A bead mill's water-jacketed chamber is bolted to a fixed housing at its drive end and taken off for service. This flange makes that joint. Distances run from its sealing face.

- Housing: flat face 400 mm across, twelve M10 threads on a 370 mm circle, the first at 15°.
- Jacket tube, 336 mm outside and 4 mm thick, joins the opposite face.
- A loose inner tube passes through from the jacket side. Its neck is 292 mm across and has a 5 mm O-ring in a groove of 284 mm diameter, centred 10 mm from the sealing face. The ring keeps water from product. The tube's end runs 4 mm past the sealing face into a 292.2 mm seat in the housing, and so centres the chamber.
- A second O-ring, 312 mm bore and 5 mm thick, seals product against the housing.
- 4 bar inside, up to 80 °C.
- Rinsed with water daily. 60 a year.

Pressure acts out to the face seal, 322 mm across, so it pushes with 0.4 x 81,400 mm², or 32.6 kN. Twelve screws share that at 2.7 kN each. I make the flange 20 mm thick in 304, the full 400 mm wide, with 11 mm holes.

The bore is 292.4 mm. When centred, it clears the neck by 0.2 mm all round and squeezes its O-ring from 5 to 4.2 mm. The screws have 0.5 mm of play each way, so the flange may come to rest on the neck. The ring is then squeezed to 4.4 mm on the far side, still 12% and enough for a ring that doesn't move in use. A 30° lead-in on the jacket side keeps the bore's edge from cutting the ring as the tube slides in.

The face groove runs from 308.8 to 322 mm and is 3.9 mm deep, a squeeze of 22%. Its outer wall just touches the ring, because that is where the pressure pushes it.

Welding the jacket on would pull a finished flange out of true. So only the blank is laser cut first, from 25 mm plate; sealing face, bore, groove and holes are machined after welding.

The part in OpenSCAD (millimetres):

```openscad
// Drive flange.

$fn = 360;

LEAD_IN = [1.2, 30];  // chamfer for O-rings
FLANGE_D = 400;
FLANGE_T = 20;
FLANGE_BOLTS = [12, 370, 15];  // count, pitch circle, start angle
LINER_NECK = [292, 25];
LINER_PLAY = 0.4;
CORD = 5;
RING_GROOVE = [6.6, 3.9];
FACE_RING = 312;
FACE_GROOVE = [FACE_RING + 2 * CORD - 2 * RING_GROOVE[0], FACE_RING + 2 * CORD];  // the ring lies against its outer wall
eps = 0.01;

// Its sealing face is z = 0; the liner comes in by the opposite face.
module jacket_flange(bore, hole) {
    r = (bore + LINER_PLAY) / 2;
    width = LEAD_IN[0];
    angle = LEAD_IN[1];
    count = FLANGE_BOLTS[0];
    pitch_d = FLANGE_BOLTS[1];
    start = FLANGE_BOLTS[2];

    difference() {
        rotate_extrude()
            polygon([
                [r, 0],
                [FLANGE_D / 2, 0],
                [FLANGE_D / 2, FLANGE_T],
                [r + width, FLANGE_T],
                [r, FLANGE_T - width / tan(angle)],
            ]);

        // bolt holes
        for (i = [0 : count - 1])
            rotate(start + i * 360 / count)
                translate([pitch_d / 2, 0, -eps])
                    cylinder(d = hole, h = FLANGE_T + 2 * eps);

        // face groove
        translate([0, 0, -eps])
            linear_extrude(RING_GROOVE[1] + eps)
                difference() {
                    circle(d = FACE_GROOVE[1]);
                    circle(d = FACE_GROOVE[0]);
                }
    }
}

jacket_flange(LINER_NECK[0], 11);
```
